On each side of a spraying drone a level member joins the front and rear legs and carries half of the tank.

Positions along it, from its middle:

- Leg axes cross its line at ±122.8 mm. A clamp at each holds a round 22 mm member and has a stop 17 mm short of the leg's axis.
- The legs spread downward, so the member's length fixes the height at which the clamps sit. It must be true and repeatable.
- Two tank hangers, 16 mm wide, grip it at ±70.3 mm and slide on from the ends. They have 22.2 mm bores.
- In a 2 g pull-up each hanger brings about 130 N.
- Nothing else may stand out from its surface.
- Spray mist and washing.
- 400 a year.

This is a plain tube, because clamps and hangers grip it anywhere along its length and need no holes. The length is the one dimension that matters: 2 × (122.83 − 17) = 211.7 mm between the stops. A squared saw cut against a stop repeats it.

The wall is 1 mm, giving a section modulus of 331 mm³. With the ends taken as free to turn, a hanger's 130 N acts 52.5 mm from the leg: 6.8 N m, or 21 MPa. 6061-T6 yields at about 275 MPa, so a stronger alloy would bring nothing for this load.

The tube is anodised against spray.

CAD program (CadQuery, mm):

```python
"""Rail, along Z from one end at z = 0; its middle is at half its length. It bottoms in both tees, the clamps on the legs, so its length sets their height on the spreading legs."""

import math
import cadquery as cq

ARM_Z = 520                                   # the rotor arms' axes over the floor
PLATE_T = 2
ROOT_HALF = 26
DECK_Z = ARM_Z - ROOT_HALF                      # upper face of the lower plate
BELLY_Z = DECK_Z - PLATE_T
GEAR_D, GEAR_WALL = 22, 1
TRACK = 660
SLEEVE_D = 32
SKID_Z = SLEEVE_D / 2
LEG_SPLAY, LEG_RAKE, LEG_TOP_Y = 21, 16, 70
LEG_WAY = cq.Vector(math.cos(math.radians(LEG_RAKE)) * math.sin(math.radians(LEG_SPLAY)), math.sin(math.radians(LEG_RAKE)),
                    -math.cos(math.radians(LEG_RAKE)) * math.cos(math.radians(LEG_SPLAY)))
LEG_SPAN = (SKID_Z - BELLY_Z) / LEG_WAY.z     # along the leg, from the plate to the skid's axis
LEG_TOP = cq.Vector(TRACK / 2 - LEG_SPAN * LEG_WAY.x, LEG_TOP_Y, BELLY_Z)
TEE_SHORT = 17
RAIL_Z = 320
RAIL_END = LEG_TOP + LEG_WAY * ((RAIL_Z - BELLY_Z) / LEG_WAY.z)
RAIL_L = 2 * (RAIL_END.y - TEE_SHORT)
d = GEAR_D
wall = GEAR_WALL
length = RAIL_L

result = cq.Workplane("XY").circle(d / 2).circle(d / 2 - wall).extrude(length)
```
